The hollow foot of a robot arm is open underneath. This part closes it and carries the socket for the arm's only cable, whose plug is pushed in by hand from below. Datum: the foot's axis and its lower face, seen from below, with 0° toward the earth screw.

- The foot has a recess Ø157, 7 deep, round an opening of Ø138. Four M3 threads lie in its floor on Ø147, at 20°, 110°, 200° and 290°.
- Nothing may stand below the foot's lower face at that radius: it is bolted onto a flat plate. M3 screw heads are 3 high.
- The socket has an M20 neck on the axis and a nut 24 across flats.
- An M4 earth screw with a serrated washer stands 23 from the axis and must make contact.
- A stick-on cable tie mount, 20 × 20, needs a flat place inside.

Dry, indoors. 200 a year.

This is a flat disc, so it is laser cut from 3 mm sheet and tumbled, with no bend and no machining. Ø156 leaves 0.5 mm all round in the recess and gives a 9 mm wide seat round the opening.

The thickness follows from the depth. A 3 mm plate on the recess floor leaves 4 mm below it; the M3 heads take 3, so 1 mm stays free over the mounting plate.

The aluminium 5052 is left bare. Paint or anodising would insulate the earth screw, whose serrated washer has to bite into metal. The socket's hole is Ø20.5, the earth screw's Ø4.5 and the four fixing holes Ø3.4. The rest of the disc stays plain, which leaves the flat place for the tie mount.

The model, in CadQuery:

```python
"""Socket plate. z = 0 is its upper face, on the floor of the foot's recess, 7 above the foot's lower face.
z points down, out of the foot, and x toward the earth screw."""

import math
import cadquery as cq

CLEAR = {2: 2.4, 2.5: 2.9, 3: 3.4, 4: 4.5, 5: 5.5, 6: 6.6, 8: 9, 12: 13.5, 16: 17.5}


def ring_of(count, screw, pcd, start=None):
    return dict(count=count, screw=screw, pcd=pcd, start=180 / count if start is None else start)


SOCKET_PLATE = dict(d=156, t=3, sunk=7, bore=20.5, earth=23, tie=-42, screws=ring_of(4, 3, 147, 20))


def polar(radius, angle):
    return radius * math.cos(math.radians(angle)), radius * math.sin(math.radians(angle))


def spots(ring):
    return [polar(ring["pcd"] / 2, ring["start"] + 360 * k / ring["count"]) for k in range(ring["count"])]


result = (
    cq.Workplane("XY")
    .circle(SOCKET_PLATE["d"] / 2)
    .circle(SOCKET_PLATE["bore"] / 2)
    .pushPoints([(SOCKET_PLATE["earth"], 0)])
    .circle(CLEAR[4] / 2)
    .pushPoints(spots(SOCKET_PLATE["screws"]))
    .circle(CLEAR[SOCKET_PLATE["screws"]["screw"]] / 2)
    .extrude(SOCKET_PLATE["t"])
)
```
